A cabinet door's swing handle needs a fixed dish for the folded lever, a bearing for the spindle and stops for the latch cam. From the middle of a 25 x 150 mm cut-out in the 1.5 mm door, on its outer face, the 11.75 mm spindle turns at z 63; the lever, 26 mm wide and rounded about that axis, reaches z -76 and folds to 3 mm in front of the door; at z -49 a 5.4 x 10.2 mm lock tongue enters upright, turns 90° and catches 0.3 mm behind the face. Behind it, a 14 mm wide cam with a 12.5 mm tail turns clockwise, seen from the front, from level to upright 18.3 mm in, a clamp bridge 12 mm in takes 4.2 mm screws at z ±26, about 1.5 Nm turns the handle, 56 mm of width is free, and 3000 are needed yearly.

Dish, bearing, cam stops and screw bosses all point along one axis, so one moulding in glass-filled nylon makes them without slides.

- **Dish:** the 36 x 162 mm rim covers the cut-out by 5.5 mm at the sides. A pocket 3 mm deep leaves the lever 0.5 mm to each side.
- **Lock:** the tongue passes a 7 x 20 mm slot and catches behind the 3 mm floor.
- **Bearing:** an 18 mm boss and the floor guide the spindle over 21 mm. The bore is 12 mm at its inner end, which leaves 0.25 mm of play.
- **Stops:** two posts stand diagonally beside the spindle. Blade and tail meet both at each end of the turn, so 1.5 Nm gives 1500 / 18.5 = 81 N on each.
- **Screw bosses:** they end 0.3 mm short of the clamp, so the screws grip the door and do not bottom on plastic.

A groove behind the rim thins it against sink marks, and a rib locates the housing in the cut-out.

The part in CadQuery (millimetres):

```python
"""Handle housing. The dish that the lever folds into. Origin: its middle, on the door's face."""

import math

import cadquery as cq

DRAFT, ROOT_R = 1, 0.8  # of mouldings: walls, ribs and bosses
DOOR_T = 1.5
HANDLE_W = 36
HANDLE_H = 162
HOUSING_H, HOUSING_FLOOR = 6, 3
HANDLE_CUTOUT = (25, 150)
SPINDLE_DZ, LOCK_DZ = 63, -49
LEVER_W = 26
LEVER_L = 139
SPINDLE_D = 12
BOSS_L = 18
LOCK_SLOT = (7, 20)
BOSS_D, CLAMP_BOSS_D, CLAMP_PILOT = 19.5, 9, 3.6
CAM_STOP, CAM_STOP_H, STOP_WEB = 4.5, 3, 3.5
HOUSING_RIB, HOUSING_CORE_D, HOUSING_CORE_IN = (2.4, 3), 4, 4.5
HOUSING_GROOVE, HOUSING_GROOVE_IN = (1.6, 1.2), 2  # cores out the rim from behind
CAM_W = 14
CLAMP_T = 1.5
CLAMP_H = 12
CLAMP_SCREW_DZ = 26


def front(y, z=0):
    """Sketch in x, z; a positive amount comes forward."""
    return cq.Workplane("XZ", origin=(0, y, z))


def back(y, z=0):
    """Sketch in z, x; a positive amount goes back, into the door."""
    return cq.Workplane("ZX", origin=(0, y, z))


def both(a):
    return (-a, a)


def rounded(w, h, r):
    return cq.Sketch().rect(w, h).vertices().fillet(r)


def edges_at(piece, y, inset=0):
    """The edges of a piece in the making that lie at one depth, an inset or more within its outline."""
    u, v = HANDLE_W / 2 + 1 - inset, HANDLE_H / 2 + 1 - inset
    return piece.edges(cq.selectors.BoxSelector((-u, y - 0.01, -v), (u, y + 0.01, v)))


boss_l, rib_z = DOOR_T + CLAMP_H - CLAMP_T - 0.3, (HOUSING_RIB[0] - HANDLE_CUTOUT[1]) / 2 + ROOT_R
stop_d = (CAM_W + CAM_STOP) / 2
stops = [(SPINDLE_DZ + d, d) for d in both(stop_d)]
corners = [(x, HANDLE_H / 2 - HOUSING_CORE_IN) for x in both(HANDLE_W / 2 - HOUSING_CORE_IN)]
slope = math.tan(math.radians(DRAFT / 2))

body = front(0).placeSketch(rounded(HANDLE_W, HANDLE_H, 4)).extrude(HOUSING_H, taper=DRAFT)
body = body.faces("<Y").edges().fillet(1.5)

pocket_l = LEVER_L + 1.5
body = body.cut(
    front(-HOUSING_FLOOR, SPINDLE_DZ - pocket_l / 2)
    .placeSketch(rounded(LEVER_W + 1, pocket_l, 3))
    .extrude(HOUSING_H)
)
body = body.cut(front(-HOUSING_FLOOR, SPINDLE_DZ).circle((LEVER_W + 4) / 2).extrude(HOUSING_H))
body = edges_at(body, -HOUSING_FLOOR).fillet(ROOT_R / 2)

# screw bosses and a locating rib
body = body.union(
    back(0)
    .pushPoints([(z, 0) for z in both(CLAMP_SCREW_DZ)])
    .circle(CLAMP_BOSS_D / 2)
    .extrude(boss_l, taper=DRAFT)
)
body = body.union(
    back(0, rib_z)
    .placeSketch(rounded(HOUSING_RIB[0], HANDLE_CUTOUT[0] - 2 * ROOT_R, ROOT_R))
    .extrude(HOUSING_RIB[1])
)
body = edges_at(body, 0, inset=4).fillet(ROOT_R - 0.2)

# spindle bearing, with a web to each of the two posts that stop the cam
body = body.union(back(0, SPINDLE_DZ).circle(BOSS_D / 2).extrude(BOSS_L, taper=DRAFT / 2))
body = body.edges(cq.selectors.NearestToPointSelector((0, 0, SPINDLE_DZ))).fillet(ROOT_R)
web = cq.Plane(origin=(0, 0, SPINDLE_DZ), xDir=(1, 0, 1), normal=(0, 1, 0))
body = body.union(
    cq.Workplane(web).rect(2 * stop_d * math.sqrt(2), STOP_WEB).extrude(BOSS_L, taper=DRAFT / 2)
)
post = CAM_STOP + 2 * BOSS_L * slope  # at its root
body = body.union(back(0).pushPoints(stops).rect(post, post).extrude(BOSS_L, taper=DRAFT / 2))
body = body.union(back(BOSS_L).pushPoints(stops).rect(CAM_STOP, CAM_STOP).extrude(CAM_STOP_H))

# bores, cored rim and the slot for the lock's tongue
bore_l = BOSS_L + HOUSING_FLOOR
body = body.cut(
    back(-HOUSING_FLOOR, SPINDLE_DZ)
    .circle(SPINDLE_D / 2 + bore_l * slope)
    .extrude(bore_l, taper=DRAFT / 2)
)
body = body.cut(
    front(boss_l)
    .pushPoints([(0, z) for z in both(CLAMP_SCREW_DZ)])
    .circle(CLAMP_PILOT / 2)
    .extrude(boss_l + 0.5, taper=DRAFT / 2)
)

groove_w, groove_h = HOUSING_GROOVE
inset = HOUSING_GROOVE_IN
outer = (
    front(0)
    .placeSketch(rounded(HANDLE_W - 2 * inset, HANDLE_H - 2 * inset, HOUSING_CORE_IN - inset))
    .extrude(groove_h, taper=3 * DRAFT)
)
inset = HOUSING_GROOVE_IN + groove_w - groove_h * math.tan(math.radians(3 * DRAFT))  # at the groove's floor
inner = (
    back(-groove_h)
    .placeSketch(rounded(HANDLE_H - 2 * inset, HANDLE_W - 2 * inset, HOUSING_CORE_IN - inset))
    .extrude(groove_h, taper=3 * DRAFT)
)
body = body.cut(outer.cut(inner))
body = edges_at(body, -groove_h).fillet(ROOT_R - 0.2)

body = body.cut(
    front(0).pushPoints(corners).circle(HOUSING_CORE_D / 2).extrude(HOUSING_FLOOR, taper=DRAFT)
)
body = body.cut(front(0, LOCK_DZ).placeSketch(rounded(*LOCK_SLOT, 1)).extrude(HOUSING_FLOOR))

result = body
```
